- The stiff core of a 300 mm suction pad for lifting glass. Ten hang on each lifter; each should stay under 2 kg.
- Front and rim: a rubber seal is bonded on. It also laps over the back outside 190 mm diameter. Its flexible lip begins at 236 mm diameter and must be free to bend.
- Back: a ball-joint cap with a flange 84 mm in diameter and 9 mm thick sits here, held by four M8 x 20 screws on a 64 mm circle. Its pilot is 39.8 mm in diameter and stands 3.5 mm proud. A plastic seat inside the pilot needs a floor 4 mm below the plate's back.
- Vacuum: a G1/4 elbow with 8 mm of thread, 72 mm from the centre, midway between two screws; air passes through to the front.
- Load: 1.77 kN along the glass, acting at the ball, 15 mm behind the plate's back.
- 1,000 a year.

The mass limit picks the metal. A 230 x 12 mm disc weighs 1.3 kg in 6061 aluminium and would weigh 3.9 kg in steel.

At 230 mm the disc backs the rubber almost to the root of the lip, and the lip beyond it stays free. The thickness comes from the threads: 12 mm is one and a half times M8. After the 9 mm flange a 20 mm screw reaches 11 mm in, so it doesn't touch the rubber. The elbow's 8 mm of thread fits as well.

The outline is laser-cut. The 40 mm recess is then milled 4 mm deep. It centres the cap with 0.2 mm of play and gives the plastic seat its floor, with 8 mm of metal left beneath. A small chamfer leads the pilot in.

The four M8 holes and the G1/4 port go right through, so they are simple to drill and tap in a jig. The port lies outside the cap's flange.

The model, in OpenSCAD:

```openscad
// Pad plate. z = 0 is the glass; the plate's front lies at z = 16 and its back at z = 28.

$fn = 96;
eps = 0.01;

LEAD_IN = 0.5; // chamfer at the mouth of the recess
G14 = 13.16;
PLATE_D = 230;
PLATE_FACE = 16;
PLATE_T = 12;
PLATE_BACK = PLATE_FACE + PLATE_T;
PORT_R = 72;
PORT_ANGLE = 45;
PORT = [PORT_R * cos(PORT_ANGLE), PORT_R * sin(PORT_ANGLE)];
CAP_PCD = 64;
PILOT_D = 40;
PILOT_H = 4;

CAP_HOLES = [for (k = [0:3]) CAP_PCD / 2 * [cos(k * 90), sin(k * 90)]];

module through_hole(d) {
    translate([0, 0, PLATE_FACE - eps])
        cylinder(d = d, h = PLATE_T + 2 * eps);
}

module pilot_recess() {
    translate([0, 0, PLATE_BACK - PILOT_H])
        cylinder(d = PILOT_D, h = PILOT_H + eps);
    translate([0, 0, PLATE_BACK - LEAD_IN])
        cylinder(r1 = PILOT_D / 2, r2 = PILOT_D / 2 + LEAD_IN + eps, h = LEAD_IN + eps);
}

difference() {
    translate([0, 0, PLATE_FACE])
        cylinder(d = PLATE_D, h = PLATE_T, $fn = 360);
    pilot_recess();
    for (p = CAP_HOLES)
        translate(p) through_hole(8);
    translate(PORT) through_hole(G14);
}
```
